A hollow arm of 1.9 mm sheet steel on a rotating cutting head ends in this piece, which carries a removable sensor box of 5 kg with its centre of mass 70 mm in front. Taking the box's lower screw row as zero height and the arm's middle as centre, the box has four M5 threads at ±31 mm, at heights 0 and 66 mm, reached from the arm's side. Four M4 screw heads, 7 mm wide and 4 mm high, stand out of the same face at ±30 mm, at heights 11 and 55 mm. The arm is 48 mm wide outside where it meets the piece; its sides begin at 5 mm, and its open front must be closed up to 75 mm. A 4 mm air hose and a 4 mm cable cross into the box at 33 mm, through an 18 mm snap-in bush for sheet up to 5 mm. Hot spatter flies nearby; output is 30 heads a year.

The foot must weld to a steel arm and give the box a flat face, so it is a single laser-cut piece of 4.76 mm S235, which also suits the snap-in bush.

The box's screws lie outside the arm. Four ears reach ±37.5 mm to hold them, and each head stays nearly 3 mm from the arm's side, clear for a key. To clear the box's M4 heads by 1.5 mm, the plate narrows to 50 mm between the ears. That is still 1 mm wider than the arm on each side, which makes a narrow ledge for the weld.

It runs up to 75 mm, where it closes the arm's open front. The two lower ears go below the arm, to −7 mm.

The load is light: 5 × 9.81 × 70 / 66 = 52 N on each pair of screws. An 18 mm hole at 33 mm takes the bush.

The plate's bottom edge runs straight across at −7 mm, which joins each lower ear over its full 13 mm. With the edge at 4 mm, just under the arm, each ear would hang on a neck 2.2 mm wide, where the arm's weld ends. The box's weight would bend it to only 26 × 8 / (2.2 × 4.76² / 6) = 25 MPa, but about 240 N on one screw would make it yield, and a knock on the box can bring that. The full 13 mm bears 13 / 2.2 = 5.9 times as much, about 1400 N.

CAD program (build123d, mm):

```python
"""Sensor arm foot. z is up, and z = 277 is the lower screw row, the brief's zero height; y = 0 is the arm's middle.
The box lies against the face at x = 231, and the arm is welded to the other face."""

from typing import NamedTuple
from build123d import *

ARM_BEARING = 46  # degrees; this and the next three lines place the foot on the head, and don't shape it
BASE = Pos(0, 0, -109)
ROTOR = BASE * Rot(0, 0, ARM_BEARING)
SENSOR = ROTOR * Rot(0, 0, 180)  # x toward the sensor arm
SHEET = 1.52
FOOT_PLATE = 4.76
CLEARANCE = {3: 3.4, 4: 4.5, 5: 5.5, 6: 6.6, 8: 9}
COUNTERBORE = {3: 6.5, 4: 8, 5: 9.5, 6: 11}
X = Vector(1, 0, 0)
Z = Vector(0, 0, 1)
FRONT = Plane.YZ
CUT = Mode.SUBTRACT


class Screws(NamedTuple):
    """A set of like screws. Each seat is where a head bears, with z toward the head; grip is the length down to the thread.
    The machine shakes them, so they are set with medium thread locker."""

    name: str
    m: int
    length: float
    grip: float
    seats: list
    frame: Location = BASE
    standard: str = "ISO4762"


def seat(point, way=Z):
    return Plane(point, z_dir=way).location


def both(value):
    return -value, value


CASE_X = 231
SENSOR_FOOT_X = CASE_X + FOOT_PLATE
SENSOR_FOOT_TOP = 352
SENSOR_LEAD_Z = 310
SENSOR_LEAD, SENSOR_BUSH_D = seat((CASE_X, 0, SENSOR_LEAD_Z), -X), 18
CASE_SCREWS = Screws("Sensor box screw", 5, 10, FOOT_PLATE + SHEET, [seat((SENSOR_FOOT_X, y, z), X) for y in both(31) for z in (277, 343)], SENSOR)


def path(points, closed=False):
    """A wire through points; a third number rounds that corner."""
    with BuildLine() as line:
        Polyline(*[p[:2] for p in points], close=closed)
        for x, y, radius in (p for p in points if len(p) > 2):
            fillet(line.vertices().sort_by_distance((x, y, 0))[0], radius)
    return line.wire()


def outline(points):
    face = Face(path(points, closed=True))
    return face if face.normal_at().Z > 0 else -face


def pad(face, low, high, plane=Plane.XY, mode=Mode.ADD):
    extrude(plane.offset(low) * face, high - low, dir=plane.z_dir, mode=mode)


def bored(seats, d, depth, above=0):
    """Flat-bottomed or through holes, from above each seat down to depth below it."""
    with Locations(*[s * Pos(0, 0, (above - depth) / 2) for s in seats]):
        Cylinder(d / 2, depth + above, mode=CUT)


def clearance(screws, sunk=0):
    bored(screws.seats, CLEARANCE[screws.m], screws.grip + 0.2, 0.2)
    if sunk:
        bored(screws.seats, COUNTERBORE[screws.m], 0, sunk)


# the bottom edge runs straight across, which joins the lower ears over their full height
half = [(37.5, 270, 6), (37.5, 283, 3), (25, 283), (25, 337), (37.5, 337, 3), (37.5, SENSOR_FOOT_TOP, 6)]
with BuildPart() as part:
    pad(outline(half + [(-y, *rest) for y, *rest in half[::-1]]), CASE_X, SENSOR_FOOT_X, FRONT)
    clearance(CASE_SCREWS)
    bored([SENSOR_LEAD], SENSOR_BUSH_D, FOOT_PLATE)

result = part.part
```
